Three bearers span a cutting table from side to side and carry its water tray; please design the one piece that serves all three places.

Each lies across two side tubes, 25 mm wide, whose middles are at x = ±684.5 mm from the table's centre. Their upper faces are 25 mm below the tray's flat underside. Each side tube has an M8 thread in its upper face, on its middle. The button-head bolt that goes into it has a head 14 mm across and 4.4 mm high, and nothing may stand up under the tray. From x = ±740 outward the gantry's pinions pass.

Sheet, water, tray and slats together weigh about 2,500 N, and the middle bearer takes a quarter, 625 N. The load may gather near midspan. Some sag is acceptable, since the torch follows the sheet's height.

Drips from the tray are to be expected. Quantity: 1,500 a year.

With 25 mm between side tubes and tray, the bearer is a 25 mm square tube with a 2 mm wall. It is S235, sawn, drilled in a jig and powder coated.

The worst case is all 625 N at midspan: 625 × 1,369 / 4 / 1,228 mm³ = 174 MPa, below the yield of 235. Spread evenly, the same load makes the tube sag 5 × 625 × 1,369³ / (384 × 210,000 × 15,350) = 6.5 mm, which the torch's height control has to follow.

The bolts must not lift the tray. At each end a 16 mm window in the upper wall lets the 14 mm head drop inside, and it clamps only the lower wall, through a 9 mm hole. The upper wall is then neither squeezed nor in the way.

The tube is 1,394 mm long, so it covers the full width of both side tubes and ends 43 mm short of the pinions' zone.

The model, in OpenSCAD:

```openscad
// Tray bearer.

$fn = 96;

CLEAR_8 = 9;  // clearance hole
HALF = 700;  // centre to the legs' outer faces
LEG_T = 3;
TUBE = 25;
TUBE_WALL = 2;
TUBE_R = 3;
TUBE_MID = HALF - LEG_T - TUBE / 2;
BEARER_WINDOW = 16;
eps = 0.01;

// Holes that go in against each place's z axis.
module holes(d, depth, places) {
    for (p = places)
        translate(p)
            translate([0, 0, -depth - eps])
                cylinder(d = d, h = depth + 2 * eps);
}

module rounded(w, h, r) {
    offset(r = r)
        square([w - 2 * r, h - 2 * r], center = true);
}

// Steel tube along x.
module box_tube(w, h, wall, length) {
    rotate([90, 0, 90])
        linear_extrude(length, center = true)
            difference() {
                rounded(w, h, TUBE_R);
                rounded(w - 2 * wall, h - 2 * wall, TUBE_R - wall);
            }
}

places = [for (s = [-1, 1]) [s * TUBE_MID, 0, TUBE / 2]];

difference() {
    box_tube(TUBE, TUBE, TUBE_WALL, 2 * TUBE_MID + TUBE);
    holes(CLEAR_8, TUBE, places);
    holes(BEARER_WINDOW, TUBE_WALL, places);  // the bolt's head lies inside, under the tray
}
```
